- Joins a robot finger to the palm frame, and carries its knuckle. Four a hand, 4,000 a year.
- Datum: knuckle axis; x to the palm side, z to the fingertip, y along the pin.
- Knuckle: 4 mm pin in two bushes, 5 mm outside and 4 long. The finger's cheeks run outside, 11.6 apart, and turn 82°.
- Coupling link: 1.9 thick, centred at y 0.5, on a 2.5 mm pin at x 6, z −3; up to 920 N.
- Frame: cast aluminium face at x 2.8, 3.2 thick, which may be cut into; M2.5 screws come through it at z −18.9 and −24.8.
- Behind: a 5 mm push rod, which lies close behind the knuckle when the finger is closed, and a thin flat cable. The actuator's screw heads, 3 mm across, stand at y ±5.3 up to z −29. Its round nose is 10 mm across up to z −17.5, where it reaches forward to x −1.3; from there it tapers to 7.4 across at z −16.2, and stays so up to z −13, where it reaches x −2.5.
- The rod's force returns through this part along z: 1,000 N often, 1,900 N rarely.

Nearly 2 kN runs along the frame's face, and two M2.5 screws shouldn't carry it in shear. A key on the foot does: 6.8 wide, 2.4 long, 2.8 high. At 1,900 N it presses on the frame with 1,900 / (6.8 × 2.8) = 100 MPa, and is sheared at 116 MPa. The screws only hold the foot down.

The bracket is 11 wide, which leaves the bushes room to stand proud between the cheeks. Round the 5 mm bush bore only 1.1 mm of wall remains, so it has to be steel: 42CrMo4 at 30 HRC.

A 2.3 mm slot takes the link. Behind the link's eye it widens to 3.3, for the closed finger's rod and the cable. Lower down, the foot narrows from 11 to 6.8, and passes the actuator's screw heads with 0.4 a side.

At 4,000 a year, investment casting gives slot and curved neck directly. The key's flanks are milled and the bores reamed.

The model, in build123d:

```python
"""Knuckle bracket."""

import math
from collections import namedtuple
from functools import cache
from build123d import *

Drilling = namedtuple("Drilling", "at along d depth kind sink", defaults=("drill", 0))  # kind: drill, ream or tap; sink: countersink
Y = (0, 1, 0)
NX = (-1, 0, 0)
NY = (0, -1, 0)
PITCH = {1.6: 0.35, 2: 0.4, 2.5: 0.45, 3: 0.5}  # ISO coarse threads
LEAD_IN = 0.3  # at the mouths of bores
FAR = 60  # reach of cutting bodies
PIVOT = 3
KNUCKLE_BUSH_D = 5
DOWEL_TIGHT = 2.48
LINK_ROOT = (6, -3)
LINK_EYE = 2.6
LINK_Y = 0.5
SLOT_HALF = 1.15
FORK_HALF = 5.5
BOSS_R = 3.6
BRACKET_SLOT_END, BRACKET_FOOT, BRACKET_SCREWS = -7, 2.8, (-18.9, -24.8)
ROD_WAY = LINK_ROOT[0] - LINK_EYE  # behind the link's eye the bracket's slot is as wide on both sides, for the closed finger's rod and the flat cable
KEY_FROM = -30.6
KEY_TO = -28.2
KEY_H = 2.8
KEY_HALF = 3.4
KEY_TAPER, KEY_STOCK = -25.5, 0.3  # the foot narrows from here to the key, between the actuator's screws; the key's flanks are milled
BRACKET_NECK = [(-2.4, -1), (-2.2, -13, 3), (-1, -16, 3), (-1, KEY_TO - 1), (0.4, KEY_FROM), (BRACKET_FOOT, KEY_FROM), (BRACKET_FOOT, -7, 2), (6, -5)]


def outline(corners):
    """A face through corners (u, v), or (u, v, radius) where they are rounded."""
    points = [Vector(c[0], c[1]) for c in corners]
    if sum(a.cross(b).Z for a, b in zip(points, points[1:] + points[:1])) < 0:
        return outline(corners[::-1])
    edges, ends = [], []
    for k, corner in enumerate(corners):
        p, before, after = points[k], points[k - 1], points[(k + 1) % len(points)]
        a, b = (before - p).normalized(), (after - p).normalized()
        half = math.acos(max(-1, min(1, a.dot(b)))) / 2
        if len(corner) < 3 or half > 1.56:
            ends.append((p, None, p))
            continue
        room = min((other - p).length * (0.5 if len(c) > 2 else 1) for other, c in ((before, corners[k - 1]), (after, corners[(k + 1) % len(points)])))
        leg = min(corner[2] / math.tan(half), room)
        radius = leg * math.tan(half)
        ends.append((p + a * leg, p + (a + b).normalized() * (radius / math.sin(half) - radius), p + b * leg))
    for (start, crown, end), following in zip(ends, ends[1:] + ends[:1]):
        if crown is not None:
            edges.append(Edge.make_three_point_arc(start, crown, end))
        if (following[0] - end).length > 1e-6:
            edges.append(Edge.make_line(end, following[0]))
    return Face(Wire(edges))


def box(u0, u1, v0, v1, radius=0):
    return [(u, v, radius) if radius else (u, v) for u, v in ((u0, v0), (u1, v0), (u1, v1), (u0, v1))]


def side(corners, y=0):
    """An outline in x and z; it extrudes toward -y."""
    return Plane.XZ.offset(-y) * outline(corners)


def front(corners, x=0):
    """An outline in y and z; it extrudes toward +x."""
    return Plane.YZ.offset(x) * outline(corners)


def plan(corners, z=0):
    return Plane.XY.offset(z) * outline(corners)


def on_pin(point, y=0):
    return (point[0], y, point[1])


def heading(a, b):
    return math.degrees(math.atan2(b[0] - a[0], b[1] - a[1]))


def drill(holes):
    """Cuts drilled, reamed and tapped holes, with the drill's point and the countersink."""
    cutters = []
    for h in holes:
        r, core = h.d / 2, (h.d - PITCH[h.d] if h.kind == "tap" else h.d - 0.2 * (h.kind == "ream")) / 2
        mouth = [(h.sink / 2, -1), (h.sink / 2, 0), (r, h.sink / 2 - r)] if h.sink else [(r, -1)]
        point = [(core, h.depth), (core, drilled_depth(h) - 0.6 * core)] if core < r else []
        cutters.append(Solid.revolve(Plane(h.at, z_dir=h.along) * side([(0, -1), *mouth, (r, h.depth), *point, (0, drilled_depth(h))]), 360, Axis(h.at, h.along)))
    add(cutters, mode=Mode.SUBTRACT)


def drilled_depth(h):
    """To the drill's tip."""
    if h.kind == "tap":
        return h.depth + 1.6 * PITCH[h.d] + 0.3 * (h.d - PITCH[h.d])
    return h.depth + 0.3 * h.d + 0.55 * (h.kind == "ream")


def reamed(at, along, d, depth):
    return Drilling(at, along, d, depth, "ream", round(d + 2 * LEAD_IN, 2))


def far_mouth(at, along, d):
    """The lead-in at a bore's other end."""
    return Drilling(at, along, d - 0.2, 0.5, "drill", d + 2 * LEAD_IN)


def pivot_holes(points, half, d=PIVOT):
    return [reamed(on_pin(p, half), NY, d, 2 * half + 0.3) for p in points]


def bush_holes(d):
    return [*pivot_holes([(0, 0)], FORK_HALF, d), far_mouth((0, -FORK_HALF, 0), Y, d)]


BRACKET_HOLES = [*bush_holes(KNUCKLE_BUSH_D), *pivot_holes([LINK_ROOT], FORK_HALF, DOWEL_TIGHT), *(Drilling((BRACKET_FOOT, 0, z), NX, 2.5, BRACKET_FOOT + 2, "tap") for z in BRACKET_SCREWS)]


def bracket_slot():
    near, far = LINK_Y - SLOT_HALF, LINK_Y + SLOT_HALF
    return plan([(-10, -far), (ROD_WAY, -far, 0.8), (ROD_WAY, near), (12, near), (12, far), (-10, far)], BRACKET_SLOT_END)


def bracket_taper():
    half = [(KEY_HALF, KEY_FROM), (KEY_HALF, KEY_TO), (FORK_HALF, KEY_TAPER), (FORK_HALF, FAR)]
    return [*half, *((-y, z) for y, z in half[::-1])]


@cache
def make_knuckle_bracket(bare=False):
    stock = KEY_STOCK * bare
    with BuildPart() as bracket:
        with BuildSketch(Plane.XZ):
            add(outline(BRACKET_NECK))
            Circle(BOSS_R)
            with Locations(Location(Vector(LINK_ROOT) / 2, 90 - heading((0, 0), LINK_ROOT))):
                SlotCenterToCenter(math.hypot(*LINK_ROOT), 2 * LINK_EYE + 0.4)
        extrude(amount=FORK_HALF, both=True)
        extrude(front(bracket_taper(), -FAR / 2), FAR, mode=Mode.INTERSECT)
        extrude(front(box(-KEY_HALF, KEY_HALF, KEY_FROM - stock, KEY_TO), BRACKET_NECK[4][0]), BRACKET_FOOT + KEY_H - BRACKET_NECK[4][0])
        extrude(front(box(-KEY_HALF, KEY_HALF, KEY_TO - 1, KEY_TO + stock), BRACKET_FOOT), KEY_H)
        extrude(bracket_slot(), FAR, mode=Mode.SUBTRACT)
        if not bare:
            drill(BRACKET_HOLES)
    return bracket.part


result = make_knuckle_bracket()
```
